- Product: a two-wheeled combat robot of 1.35 kg that fights on a steel floor, either way up.
- The axle is 32.5 mm above the floor when the robot stands level.
- The tyre sits on a nylon core: a barrel 24 mm across and 15 mm wide, with a rib 40 mm across and 4 mm thick at its middle. The rib has six 5 mm holes on a 31 mm circle.
- From the core's inner face, the body's side is 2.5 mm inward. A guard stands 19.5 mm outward of that face, and 35.3 mm ahead of and behind the axle, with 9 mm radii in its inner corners.
- The drive gives 0.5 N m at peak. Grip matters more than wear, as wheels are swapped between events.
- It takes blows from weapons and must stay on the core when cut.
- Six a year.

Grip on steel and tolerance of blows both ask for solid, soft rubber, so the tyre is natural rubber, 65 mm across to suit the axle's height. That leaves 12.5 mm of rubber outside the rib to take knocks, and 2.8 mm of room ahead and behind, or 1.3 mm at the rounded corners.

It is moulded directly round the core, not stretched on. The rubber fills the rib's six holes, so a cut tyre is still held on both sides. These plugs carry the drive's peak with ease: 0.5 N m at 15.5 mm is 32 N, over 118 mm².

The width is the core's 15 mm, which keeps 4.5 mm to the guard. Tread and sidewalls are plain: a smooth cylinder needs only a simple two-part mould, which suits six pieces a year, and it parts at the tread's edge.

CAD program (CadQuery, mm):

```python
"""Tyre."""

import cadquery as cq

WHEEL_D = 65
TYRE_W = 15
CORE_D = 24
RIB_D, RIB_T, RIB_PCD, RIB_HOLE, RIB_HOLES = 40, 4, 31, 5, 6  # the core's rib, through which the tyre is moulded


def core_body():
    """The core's barrel and pierced rib, round which the tyre is moulded."""
    rib = (
        cq.Workplane("XY")
        .workplane(offset=TYRE_W / 2)
        .circle(RIB_D / 2)
        .polarArray(RIB_PCD / 2, 0, 360, RIB_HOLES)
        .circle(RIB_HOLE / 2)
        .extrude(RIB_T / 2, both=True)
    )
    return cq.Workplane("XY").circle(CORE_D / 2).extrude(TYRE_W).union(rib)


tyre = cq.Workplane("XY").circle(WHEEL_D / 2).extrude(TYRE_W).cut(core_body())

result = tyre
```
